We need the upper part of a cart's side frame, an inverted U that carries reels of wire. Heights are from the floor; front and rear are measured from mid-depth.

- Below, it meets a foot with two upright ends of 20 mm outside diameter, centred 199 mm in front and behind, at 165 mm height. The front joint is closed up and ground flush; the rear one is left as welded.
- Three flat bars, 378 mm long and 40 mm tall, fit between its legs at heights of 330, 530 and 730.
- A handle tube meets its top run at mid-depth, centred at 841.
- Cross members meet both legs at 430; a wheel plate backs the rear leg to 293.

One side may carry 670 N of reels, and takes 125 N of rearward pull from the handle. It works in site dust and rain. We make 6,000 a year.

The foot's ends settle the section outside: 20 mm round tube, in S235 steel with a 1.5 mm wall. The reels hardly stress it, at 670 / 2 / 87 = 4 MPa in each leg. The handle's pull acts 111 mm above the middle of the top bar. Even if the legs were free above that bar, it would give 62.5 x 111 / 375 = 18.5 MPa.

The piece is one length with two draw bends of 70 mm centre-line radius, 3.5 diameters. The outside of the bend stretches by 10 / 70 = 14%, which mild steel takes. The bends start at 771 mm, so the top bar, whose upper edge is at 750, still meets a straight leg. The top run is centred at 841 for the handle and is straight for 129 mm each way, which gives the handle a straight seat.

The front leg ends at 165 mm, tight on the foot for a seam that grinds away. The rear leg stops 0.4 mm short, as a root gap for the weld. The frame is powder coated after welding.

The model, in CadQuery:

```python
"""Side loop."""

import cadquery as cq

HEIGHT = 851
DEPTH = 418
TUBE_D, BEND_R = 20, 70
TUBE_WALL = 1.5
SEAM_Z = 165  # butt welds between loop and foot; a whole loop would strike the bender, so it has a front seam too, ground flush
SEAM_GAP = 0.4  # root gap of the rear seam
UPRIGHT_Y = (DEPTH - TUBE_D) / 2
rear = SEAM_Z + SEAM_GAP
run = HEIGHT - TUBE_D / 2
front = SEAM_Z

path = (
    cq.Workplane("YZ")
    .moveTo(UPRIGHT_Y, rear)
    .lineTo(UPRIGHT_Y, run - BEND_R)
    .tangentArcPoint((UPRIGHT_Y - BEND_R, run), relative=False)
    .lineTo(-UPRIGHT_Y + BEND_R, run)
    .tangentArcPoint((-UPRIGHT_Y, run - BEND_R), relative=False)
    .lineTo(-UPRIGHT_Y, front)
)

tube = (
    cq.Workplane("XY", origin=(0, UPRIGHT_Y, rear))
    .circle(TUBE_D / 2)
    .circle(TUBE_D / 2 - TUBE_WALL)
    .sweep(path)
)

result = tube
```
